- First gear of a toy's wheel drive, on the shaft of a small brushed motor.
- Datum: the motor's front face, measured along its shaft.
- Shaft: 2 mm across, 9 mm long, with a straight knurl 2.18 mm over its ribs from 3.5 to 7.
- It drives a wheel of 30 teeth, module 0.5, 20°, profile shift -0.1, at 10.1 mm between centres and a reduction of 3 to 1. The wheel's teeth lie from 3.5 to 5.5.
- Room along the shaft: from 2.5 to 8.
- 7,100 rpm idling; 1.75 mN m stalled, in either direction.
- It should run quietly in a little grease.
- 200,000 a year, two per toy.

Ratio and mate settle the teeth: 10, at module 0.5. So few would be badly undercut at 20°, and the centre distance leaves room for a shift of +0.3. That thickens the roots and brings the root circle to 4.05 mm.

The bore is 1.94 mm, pressed over the 2.18 mm knurl, so the ribs bite in and carry the torque both ways without glue. About 0.9 mm of wall remains outside the ribs. A 0.3 mm lead-in on the motor's side starts it straight.

The load is slight: 1.75 / 2.5 = 0.7 N at the pitch circle. Speed and noise matter more, so I use acetal, which slides well and is quieter than metal. The pinion is 4 mm wide, from 3 to 7, and covers the wheel's 2 mm even if it isn't pressed quite home. It is moulded to size, without cutting any teeth.

The model, in FreeCAD:

```python
"""Motor pinion. Its end toward the motor is at z = 0, 3 mm from the motor's front face; z runs along the shaft, away from the motor."""

import math
import FreeCAD as App
import Part
from FreeCAD import Vector

LEAD_IN = 0.3
MODULE = 0.5
PRESSURE = 20
PINION_TEETH = 10
PINION_SHIFT = 0.3
MOTOR_PINION_W = 4
PINION_BORE = 1.94
DOWN = Vector(0, 0, -1)


def mouth(at, way, d):
    """The lead-in of a bore that opens there, that way."""
    length = LEAD_IN + 0.1
    return Part.makeCone(d / 2 - 0.1, d / 2 + LEAD_IN, length, at - way * length, way)


def gear_outline(teeth, shift):
    """Involute teeth, the first on +x."""
    alpha, pitch = math.radians(PRESSURE), MODULE * teeth / 2
    base, root, tip = pitch * math.cos(alpha), pitch - MODULE * (1.25 - shift), pitch + MODULE * (1 + shift)
    thick = MODULE * (math.pi / 2 + 2 * shift * math.tan(alpha))

    def point(r, side, tooth):
        roll = math.acos(min(base / r, 1))
        half = thick / (2 * pitch) + math.tan(alpha) - alpha - math.tan(roll) + roll
        angle = 2 * math.pi * tooth / teeth + side * half
        return Vector(r * math.cos(angle), r * math.sin(angle), 0)

    def spline(points):
        curve = Part.BSplineCurve()
        curve.interpolate(points)
        return curve.toShape()

    radii = [base + (tip - base) * (k / 4) ** 1.5 for k in range(5)]
    edges = []
    for k in range(teeth):
        up, down = [point(r, -1, k) for r in radii], [point(r, 1, k) for r in radii[::-1]]
        edges += [
            Part.LineSegment(point(root, -1, k), up[0]).toShape(),
            spline(up),
            Part.Arc(up[-1], point(tip, 0, k), down[0]).toShape(),
            spline(down),
            Part.LineSegment(down[-1], point(root, 1, k)).toShape(),
            Part.Arc(point(root, 1, k), point(root, 0, k + 0.5), point(root, -1, k + 1)).toShape(),
        ]
    return Part.Face(Part.Wire(edges))


pinion = gear_outline(PINION_TEETH, PINION_SHIFT).extrude(Vector(0, 0, MOTOR_PINION_W))
pinion = pinion.cut(Part.makeCylinder(PINION_BORE / 2, MOTOR_PINION_W + 2, Vector(0, 0, -1)))
pinion = pinion.cut(mouth(Vector(0, 0, 0), DOWN, PINION_BORE))

result = pinion
Part.show(result)
```
